Five shaft ends in a snow-clearing robot each need a part under an M8 button-head screw, 14 mm across the head, that pulls a hub or sleeve along its shaft with about 8 kN. The hubs are steel or aluminium with bores of 17 or 18 mm and a keyway reaching up to 11.8 mm from the centre, and each shaft stops 0.5 to 1 mm short of the hub's face. One kind should serve all places, the tightest of which is a 30 mm bore; they get wet and salty, and 500 are needed a year.

The screw's head is smaller than the bores, so something has to bridge from one to the other. A plain disc does it, and one size for all five places saves mix-ups.

The outside diameter is 26 mm. That reaches 1.2 mm beyond the deepest keyway, so the disc bears all round, and it still enters the 30 mm bore with 2 mm to spare on each side. On an 18 mm bore it leaves roughly 260 mm² of contact, about 31 MPa at 8 kN, which is safe on aluminium.

It is 3 mm thick, because the head's edge lies 2 mm inside the bore and the disc must carry the clamp force across that step. The hole is 8.5 mm for M8.

I laser-cut it from stainless sheet and tumble it. It has no top or bottom, so it cannot be fitted wrongly.

The part in CadQuery (millimetres):

```python
"""End washer."""

import cadquery as cq

THICK = 3

result = cq.Workplane("XY").circle(26 / 2).circle(8.5 / 2).extrude(THICK)
```
